- Carries a lift motor over a vertical screw, and steadies the screw's top.
- Datum: screw axis, at the top of two parallel beams. Inward is along the beams.
- Beams: 30 mm square, centred 70 mm to each side, starting 12 mm inward. Their top slots take M6 nuts.
- Screw: 8 mm journal for a bearing 8 x 19 x 6. A nut on it ends 2 mm below the datum.
- Motor housing: 50 mm across, with a spigot 32 mm wide and 2 long. Four M5 screws on a 40 mm circle, at 45° to the beams, come up from below.
- A belt tensioner hangs from an M6 screw, 32 mm inward and 17 mm to one side.
- Loads: 45 N of weight, 6 N m of torque, 150 N from the belt.
- The motor must line up with the screw. 50 a year.

Alignment decides this part. Bearing and motor housing are located by two bores on one axis, in a single 6061 plate, milled and anodised. The bearing finds the screw first, and the plate is tightened afterwards. Its four fixing holes are 7 mm for M6 screws, which allows 0.5 mm of shift each way.

The plate is 10 mm thick: 2.5 mm for the spigot, 6 mm for the bearing and a 1.5 mm lip below it. The bearing seat is 18.99 mm, a light press fit.

It measures 170 mm across, to reach over both beams, and 80 mm along them. It runs from 27 mm outward, just past the housing's 25 mm radius, to 53 mm inward, where the fixings are. Counterbores 5.5 mm deep sink the M5 heads into the underside. The tensioner has an M6 thread right through the plate.

The part in build123d (millimetres):

```python
"""Motor bridge. The lead screw passes its origin; +x is inward. Its bearing centres it, and with it the motor, on the screw before it is tightened."""

import math
from build123d import *

CLEAR = {3: 3.4, 4: 4.5, 5: 5.5, 6: 6.6, 8: 9}
SINK_D, SINK = 9.5, 5.5  # counterbore for an M5 cap screw
LEAD_IN = 0.4
HALF = 510
COLUMN_PITCH = 140
TENSIONER_BOLT = (32, 17)  # from the lead screw's axis
SCREW_H = 18
SCREW_U = HALF - SCREW_H
TOP_BEARING = (8, 19, 6, 11.5)
TOP_SEAT = 18.99
BRIDGE, BRIDGE_U, BRIDGE_SCREWS_U, BRIDGE_HOLE = (80, 170, 10), 479, (448, 468), 7
SPIGOT = (32, 2)
GEAR_PCD = 40
UP = Vector(0, 0, 1)
DOWN = Vector(0, 0, -1)
STAND = (Align.CENTER, Align.CENTER, Align.MIN)


def circle(d, z=0, start=45):
    """Four points on a bolt circle."""
    return [(d / 2 * math.cos(math.radians(start + 90 * k)), d / 2 * math.sin(math.radians(start + 90 * k)), z) for k in range(4)]


def drill(d, depth, points, way=DOWN):
    with Locations(*[Plane(Vector(p), z_dir=way) for p in points]):
        Cylinder(d / 2, depth, align=STAND, mode=Mode.SUBTRACT)


def seat(d, depth, points, way=DOWN):
    """Fitting bores with a lead-in."""
    drill(d, depth, points, way)
    with Locations(*[Plane(Vector(p), z_dir=way) for p in points]):
        Cone(d / 2 + LEAD_IN, d / 2, LEAD_IN, align=STAND, mode=Mode.SUBTRACT)


TOP_ROOM = TOP_BEARING[1] - 3
BRIDGE_SEAT = BRIDGE[2] - SPIGOT[1] - 0.5
BRIDGE_SCREWS = [(SCREW_U - u, i * COLUMN_PITCH / 2) for u in BRIDGE_SCREWS_U for i in (-1, 1)]

with BuildPart() as bridge:
    with Locations((SCREW_U - BRIDGE_U, 0)):
        Box(*BRIDGE, align=STAND)
    seat(SPIGOT[0], BRIDGE[2] - BRIDGE_SEAT, [(0, 0, BRIDGE[2])])
    seat(TOP_SEAT, TOP_BEARING[2], [(0, 0, BRIDGE_SEAT)])
    drill(TOP_ROOM, BRIDGE[2], [(0, 0, 0)], UP)
    drill(CLEAR[5], BRIDGE[2], circle(GEAR_PCD), UP)
    drill(SINK_D, SINK, circle(GEAR_PCD), UP)
    drill(BRIDGE_HOLE, BRIDGE[2], BRIDGE_SCREWS, UP)
    drill(6, BRIDGE[2], [TENSIONER_BOLT], UP)

result = bridge.part
```
